In a watch clasp that folds in a Z, this piece links the outer cover to the inner leaf. The datum is its pivot in the cover.

- Pivot: a 1.5 mm spring bar between the cover's flanges, 23.3 mm apart. The bends from skin to flange have an inside radius of 1.2 mm.
- Fold: a 1.5 mm pin, 20.5 mm long and 20.9 mm from the pivot, fixed in the inner leaf, which is 15.7 mm wide.
- Shut, the cover's skin, curved to a 42 mm radius inside, lies 1.9 mm outside the pivot and 1.4 mm outside the fold pin, where it rests on this piece. The inner leaf lies on the wrist side.
- Opening should end just short of straight, 155 to 170° from shut. The inner leaf has a tongue for this, 7 mm wide, reaching 3.2 mm past the fold pin.
- Load: 50 N along the line of the pins, either way.
- Sweat and daily folding; 20,000 a year.

Strip with a curled eye at each end needs no added joints, so this is progressive-die work in quarter-hard stainless 304.

The room over the fold pin sets the thickness. Half of a 1.6 mm eye is 0.8, and 0.6 mm strip fills the 1.4. For that, both eyes curl toward the wrist and the strip runs on the cover's side. It is arched to follow the curve.

At the pivot the leaf is 22.6 mm wide, which leaves 0.35 mm a side to the flanges. Beyond that it narrows to 20.5, the length of the fold pin.

The cover's bends set the width of this head. The top of its eye lies 1.9 - 1.4 = 0.5 mm under the skin, where a 1.2 mm bend still stands 0.23 mm in from the flange. A head 23 mm wide, with 0.15 mm a side, would overlap each bend by 0.08 mm; at 22.6 mm it has 0.12 mm a side to the bends.

A slot 16 mm wide makes a fork round the inner leaf, with arms 2.25 mm wide. Each carries 25 N, about 1.5 mm off the line of pull at the fork's root: some 290 MPa with the direct stress, where this strip yields at about 500. The root lies 2.5 mm from the pin and lands on the tongue at 164°.

The model, in FreeCAD:

```python
"""Middle leaf. Its head fits between the cover's bends, and its fork takes the inner leaf."""

from math import copysign, cos, radians, sin

import FreeCAD as App
import Part
from FreeCAD import Vector

LUG_GAP = 16
MIDDLE_HEAD_W = 22.6  # clears the bends between the cover's skin and flanges
BAR_HOLE = 1.6
CLASP_T = 0.6
COVER_R = 42
COVER_CORNER = 0.5
PIVOT = (-14, 1.9)
FOLD_PIN = (16, 1.4)
CURL = 285
ARCH_R = 36
MIDDLE_ARCH = 9
MIDDLE_W = 20.5
MIDDLE_HEAD = 3
MIDDLE_FORK = 2.5
MIDDLE_LEAF = (PIVOT, FOLD_PIN, -1, BAR_HOLE, MIDDLE_ARCH)


def dial(r, angle):
    """The point at radius r, angle degrees clockwise from 12 o'clock."""
    return r * sin(radians(angle)), r * cos(radians(angle))


def left(heading):
    """The unit vector to the left of a heading."""
    return Vector(0, -sin(radians(heading)), cos(radians(heading)))


def bent_strip(start, heading, runs, t):
    """Section of a bent strip along its middle line. A run is a straight length, or a bend (degrees to the left, inside radius)."""
    here = start
    ends, mids = [(here, heading)], []
    for run in runs:
        if isinstance(run, tuple):
            angle, r = run
            reach = copysign(r + t / 2, angle)
            hub = here + left(heading) * reach
            halfway = heading + angle / 2
            mids.append((hub - left(halfway) * reach, halfway))
            heading += angle
            here = hub - left(heading) * reach
        else:
            mids.append(None)
            here = here + left(heading - 90) * run
        ends.append((here, heading))

    def face_point(place, side):
        return place[0] + left(place[1]) * (side * t / 2)

    # out along the right face, across the end and back along the left face
    outline = [(mid, end, -1) for mid, end in zip(mids, ends[1:])]
    outline.append((None, ends[-1], 1))
    outline += [(mid, end, 1) for mid, end in zip(mids[::-1], ends[-2::-1])]

    first = last = face_point(ends[0], -1)
    edges = []
    for mid, end, side in outline:
        point = face_point(end, side)
        if mid is None:
            edges.append(Part.LineSegment(last, point).toShape())
        else:
            edges.append(Part.Arc(last, face_point(mid, side), point).toShape())
        last = point
    edges.append(Part.LineSegment(last, first).toShape())
    return Part.Face(Part.Wire(edges))


def under_cover(angle, depth):
    """(y, z) of a place in the clasp."""
    return Vector(0, *dial(COVER_R - depth, angle))


def leaf_runs(start, end, side, bore, arch):
    """Runs of an arched clasp leaf between two knuckles, which curl outward (side 1) or toward the wrist (-1)."""
    span, a = (under_cover(*end) - under_cover(*start)).Length, radians(arch)
    straight = (span / 2 - (ARCH_R + CLASP_T / 2 + side * (bore + CLASP_T) / 2) * sin(a)) / cos(a)
    return [(side * CURL, bore / 2), straight, (-2 * arch, ARCH_R), straight, (side * CURL, bore / 2)]


def leaf_strip(leaf, width):
    """A leaf before it is notched: y runs from its first pin to the fold."""
    side, bore, arch = leaf[2:]
    heading = arch - side * CURL
    start = left(heading) * (-side * (bore + CLASP_T) / 2)
    section = bent_strip(start, heading, leaf_runs(*leaf), CLASP_T)
    return section.translated(Vector(-width / 2, 0, 0)).extrude(Vector(width, 0, 0))


def leaf_end(leaf, far=True):
    """At one of a leaf's pins, with y along the strip."""
    start, end, arch = under_cover(*leaf[0]), under_cover(*leaf[1]), leaf[-1]
    y, tilt = ((end - start).Length, -arch) if far else (0, arch)
    return App.Placement(Vector(0, y, 0), App.Rotation(Vector(1, 0, 0), tilt))


def notch(width, length, depth):
    """A cutter with rounded corners, reaching depth to either side of its middle."""
    box = Part.makeBox(width, length, 2 * depth, Vector(-width / 2, -length / 2, -depth))
    corners = [e for e in box.Edges if abs(e.tangentAt(e.FirstParameter).z) > 0.5]
    return box.makeFillet(COVER_CORNER, corners)


leaf = leaf_strip(MIDDLE_LEAF, MIDDLE_HEAD_W)

side_notch = notch(10, COVER_R, 10)
for s in (-1, 1):
    cutter = side_notch.copy()
    centre = Vector(s * (MIDDLE_W / 2 + 5), MIDDLE_HEAD + COVER_R / 2, 0)
    cutter.Placement = leaf_end(MIDDLE_LEAF, far=False) * App.Placement(centre, App.Rotation())
    leaf = leaf.cut(cutter)

fork_notch = notch(LUG_GAP, 2 * MIDDLE_FORK, 2)
fork_notch.Placement = leaf_end(MIDDLE_LEAF)
leaf = leaf.cut(fork_notch)

result = leaf
Part.show(result)
```
